The discs of a robot reducer sit between two carrier halves. Design the upper half, 4,000 a year; z is up from its lower face.

- It rests on four posts on a 138 circle at 40°, 140°, 220° and 320°, over a shim of about 0.5 mm that is picked to preload the balls. Each post has an 8 mm dowel at its centre, with an M5 thread to pull it by, and M6 threads 10° to either side.
- 10 mm balls on a 171 circle at z 10.5 press inward and up at 45°; 8.9 kN on the row.
- Taper bearing cup 62 × 12, back at z 19. Its load turns with the shaft. The cup's retainer seats at z 18 with six M4 screws on a 71 circle.
- An 80 mm washer spins up to z 1.5.
- Ten 12 mm pins, fixed below, reach 4.5 mm in and need support. They stand on a 123 circle at 11°, 68.5°, 90°, 111.5°, 169° and half a turn on.
- The 28 kg unit is lifted by this plate, which must come off for service.

The plate carries a ball race, a bearing seat and ten pin ends, so it is 42CrMo4, forged and turned, with the raceway induction-hardened and ground in. The race has a radius of 5.15 and ends at a shoulder 171 across, which gives a steep contact something to run on. The plate is 18 mm thick, with a rim 1 mm higher.

The cup's seat is 61.96, so the cup is pressed and can't creep under its turning load. An 82 mm recess, 3 deep, clears the washer.

The pins are already fixed at the other end, so their holes here are 12.06. The plate goes on despite small position errors, and the pins lean on it under load. Eight M6 heads are sunk 6.5, and the dowel holes are reamed together with the mating half.

Four M8 threads on the 123 circle take lifting eyes. Those at 90° and 270° open onto pin ends, so screws there jack the plate off, once the M6 screws are out and the four dowels are pulled by their M5 threads.

The part in CadQuery (millimetres):

```python
"""Carrier plate."""

import math
import cadquery as cq


class Thread:
    def __init__(self, d, pitch, core, clear):  # core: tap drill; clear: clearance hole
        self.d, self.pitch, self.core, self.clear = d, pitch, core, clear


LEAD = 0.5  # chamfer on pilots, bores and handled edges
BREAK = 0.3  # chamfer on small edges and hole mouths
ROOT_R = 0.5  # radius in the corners of hardened and moulded pieces
PIN_PRESS = 0.02  # holes that grip a dowel pin are finished so much under size
M4 = Thread(4, 0.7, 3.3, 4.5)
M6 = Thread(6, 1, 5, 6.6)
M8 = Thread(8, 1.25, 6.8, 9)
RIM_EDGE = 1
BALL_CIRCLE = 171
BALL_D = 10
BALL_SPAN = 52
RACE_R, CONTACT_ANGLE = 5.15, 45
RACE_SHIFT = (RACE_R - BALL_D / 2) * math.cos(math.radians(CONTACT_ANGLE))  # how far a groove's centre lies off the ball's, each way
INNER_RACE_D = BALL_CIRCLE - 2 * (RACE_R - RACE_SHIFT)
SHIM_T = 0.5
DISC_T = 13.9
DISC_PLAY = 0.1
SPACER_T = 2
STACK_H = 2 * (DISC_T + DISC_PLAY) + SPACER_T
DRIVE_CIRCLE, DRIVE_ANGLES = 123, (11, 68.5, 90, 111.5, 169, 191, 248.5, 270, 291.5, 349)
DRIVE_PIN_D, DRIVE_PIN_L, DRIVE_PIN_SEAT, PIN_ROOM = 12, 45, 10, 0.8  # borne at both ends, with PIN_ROOM left beyond each
FLANGE_H = 52.5
POST_CIRCLE, POST_ANGLES, POST_SCREW_ANGLE = 138, (40, 140, 220, 320), 10
POST_DOWEL_D = 8
M6_BORE_D, M6_BORE_DEPTH = 11, 6.5
PLATE_H, PLATE_RIM_H, PLATE_RIM_ID, PLATE_RIM_D = 18, 1, 154, 171
SPOT_D, SPOT_CIRCLE, SPOT_DEPTH = 18, 130, 0.2
EYE_HOLES = 4  # for DIN 580 eye bolts, shank 13; two open onto drive pins, 13.5 down, and also jack the plate off
EYE_THREAD_L, EYE_DRILLED = 13.5, 15.5
PLATE_PIN_DEPTH = DRIVE_PIN_L - DRIVE_PIN_SEAT - STACK_H - SHIM_T + PIN_ROOM
PLATE_PIN_D = DRIVE_PIN_D + 0.06  # 0.056 to 0.091 of play, for both halves' position zones; the upper disc's loaded pins bear here by the rated torque
RELIEF_D, RELIEF_H = 82, 3  # room for a thrust washer in each half
RETAINER_CIRCLE = 71
RETAINER_SCREWS = 6
RETAINER_THREAD_L = 8
BEARING_OD = 62
CUP_SEAT_D = BEARING_OD - 0.04
MIDDLE_Z = FLANGE_H + STACK_H / 2
UPPER_BALL_Z = MIDDLE_Z + BALL_SPAN / 2
POST_TOP_Z = FLANGE_H + STACK_H
PLATE_Z = POST_TOP_Z + SHIM_T


def polar(radius, angle):
    return radius * math.cos(math.radians(angle)), radius * math.sin(math.radians(angle))


def on_circle(circle, angles):
    """Points on a circle of this diameter."""
    return [polar(circle / 2, angle) for angle in angles]


def evenly(count, first=0):
    """Evenly spaced angles; first is counted in pitches."""
    return [(k + first) * 360 / count for k in range(count)]


DRIVE_POINTS = on_circle(DRIVE_CIRCLE, DRIVE_ANGLES)
POST_DOWEL_POINTS = on_circle(POST_CIRCLE, POST_ANGLES)
POST_SCREW_POINTS = on_circle(POST_CIRCLE, [angle + side * POST_SCREW_ANGLE for angle in POST_ANGLES for side in (-1, 1)])
SPOT_POINTS = on_circle(SPOT_CIRCLE, POST_ANGLES)
EYE_POINTS = on_circle(DRIVE_CIRCLE, evenly(EYE_HOLES))
RETAINER_POINTS = on_circle(RETAINER_CIRCLE, evenly(RETAINER_SCREWS))


def race_rise(across):
    """How far from the balls' plane a raceway ends, at a shoulder this far from the middle of its groove."""
    return math.sqrt(RACE_R**2 - across**2) - RACE_SHIFT


PLATE_RACE_RISE = race_rise((BALL_CIRCLE - PLATE_RIM_D) / 2 + RACE_SHIFT)


def drilled_depth(thread, length):
    """A blind tapped hole is drilled three pitches deeper than its thread."""
    return length + 3 * thread.pitch


def turned(*corners):
    """A round piece, through corners (diameter, z) of its half section."""
    return cq.Workplane("XZ").polyline([(d / 2, z) for d, z in corners]).close().revolve(360, (0, 0, 0), (0, 1, 0))


def bored(d, depth, edge=BREAK):
    """A hole with a broken mouth, down from z = 0."""
    return turned((0, 0), (d + 2 * edge, 0), (d, -edge), (d, -depth), (0, -depth))


def tapped(thread, length, drilled=None):
    """A blind tapped hole with a broken mouth, down from z = 0."""
    floor = -(drilled or drilled_depth(thread, length))
    return turned((0, 0), (thread.d + 2 * BREAK, 0), (thread.d, -BREAK), (thread.d, -length), (thread.core, -length), (thread.core, floor), (0, floor))


def placed(tool, z, points):
    """Copies of a tool at these points of the face at height z."""
    return cq.Workplane("XY", origin=(0, 0, z)).pushPoints(points).eachpoint(lambda place: tool.val().moved(place), True)


top, ball = PLATE_H + PLATE_RIM_H, UPPER_BALL_Z - PLATE_Z
spot_face = turned((0, 0), (SPOT_D + 2 * SPOT_DEPTH, 0), (SPOT_D, -SPOT_DEPTH), (0, -SPOT_DEPTH))
plate = (
    cq.Workplane("XZ")
    .moveTo(RELIEF_D / 2 + BREAK, 0)
    .lineTo(INNER_RACE_D / 2 - RIM_EDGE, 0)
    .lineTo(INNER_RACE_D / 2, RIM_EDGE)
    .lineTo(INNER_RACE_D / 2, ball - RACE_SHIFT)
    .radiusArc((PLATE_RIM_D / 2, ball + PLATE_RACE_RISE), RACE_R)
    .lineTo(PLATE_RIM_D / 2, top - BREAK)
    .lineTo(PLATE_RIM_D / 2 - BREAK, top)
    .lineTo(PLATE_RIM_ID / 2, top)
    .lineTo(PLATE_RIM_ID / 2 - PLATE_RIM_H, PLATE_H)
    .lineTo(CUP_SEAT_D / 2 + LEAD, PLATE_H)
    .lineTo(CUP_SEAT_D / 2, PLATE_H - LEAD)
    .lineTo(CUP_SEAT_D / 2, RELIEF_H)
    .lineTo(RELIEF_D / 2 - ROOT_R, RELIEF_H)
    .radiusArc((RELIEF_D / 2, RELIEF_H - ROOT_R), ROOT_R)
    .lineTo(RELIEF_D / 2, BREAK)
    .close()
    .revolve(360, (0, 0, 0), (0, 1, 0))
    .cut(placed(spot_face, PLATE_H, SPOT_POINTS))
    .cut(cq.Workplane("XY").pushPoints(POST_SCREW_POINTS).circle(M6.clear / 2).extrude(PLATE_H))
    .cut(placed(bored(M6_BORE_D, M6_BORE_DEPTH, LEAD), PLATE_H, POST_SCREW_POINTS))
    .cut(placed(bored(POST_DOWEL_D - PIN_PRESS, PLATE_H), PLATE_H - SPOT_DEPTH, POST_DOWEL_POINTS))
    .cut(placed(tapped(M8, EYE_THREAD_L, EYE_DRILLED), PLATE_H, EYE_POINTS))
    .cut(placed(tapped(M4, RETAINER_THREAD_L), PLATE_H, RETAINER_POINTS))
    .cut(placed(bored(PLATE_PIN_D, PLATE_PIN_DEPTH).rotate((0, 0, 0), (1, 0, 0), 180), 0, DRIVE_POINTS))
)

result = plate
```
